The inner rings of a ball screw's bearings are clamped through a 16.5 mm collar by a nut on the screw's M12 x 1 thread. It must press squarely, hold against 340 N of thrust that reverses all day and 1.5 kN in a crash, and never work loose, yet come off again without harm to the thread. From the collar's face there is 10 mm of length before a coupling begins, and 29 mm of diameter between fixed screw heads. The heads hold a fixed ring round the collar, with an 18 mm bore and its face 0.1 mm behind the collar's. A spanner has to reach it from the side before the coupling goes on. Each stage takes one, so 1,500 a year.

Squareness comes first, because a tilted nut bends the screw. A nose 1 mm long and 16.5 mm across, matching the collar, is the only face that bears, and it keeps the wider body 1.1 mm off the fixed ring; nose and thread are turned in one chucking from C45 bar.

The nut is 9 mm long, which leaves 1 mm to the coupling, and 24 mm across, clear of the screw heads. Two flats 21 mm apart take a spanner.

Clamping alone won't survive reversing thrust, so two M4 threads run in radially, 90° apart, to the main thread. Each takes a set screw over a soft brass pad, which grips the screw's thread without marking it. They lie 4 mm from the outer face, midway along the body, and both enter through the same round side, clear of the flats.

The model, in CadQuery:

```python
"""Lock nut. M12 x 1, with a nose at the top that bears on the collar."""

import cadquery as cq

EDGE = 0.4  # bevel on the body's two outer rims
LOCK_D = 24
LOCK_FLATS = 21
LOCK_L = 9
LOCK_NOSE_D = 16.5
LOCK_NOSE_L = 1
LOCK_THREAD = 12
LOCK_SCREW_AT, LOCK_ANGLES = (LOCK_L - LOCK_NOSE_L) / 2, (135, 225)

r, bore_r, body = LOCK_D / 2, LOCK_THREAD / 2, LOCK_L - LOCK_NOSE_L
nut = (
    cq.Workplane("XZ")
    .polyline([
        (bore_r, 0),
        (r - EDGE, 0),
        (r, EDGE),
        (r, body - EDGE),
        (r - EDGE, body),
        (LOCK_NOSE_D / 2, body),
        (LOCK_NOSE_D / 2, LOCK_L),
        (bore_r, LOCK_L),
    ])
    .close()
    .revolve(360, (0, 0), (0, 1))
    .intersect(cq.Workplane("XY").box(LOCK_D + 1, LOCK_FLATS, LOCK_L, centered=(True, True, False)))
)

screw_hole = cq.Workplane("YZ", origin=(0, 0, LOCK_SCREW_AT)).circle(4 / 2).extrude(r + 1)
for a in LOCK_ANGLES:
    nut = nut.cut(screw_hole.rotate((0, 0, 0), (0, 0, 1), a))

result = nut
```
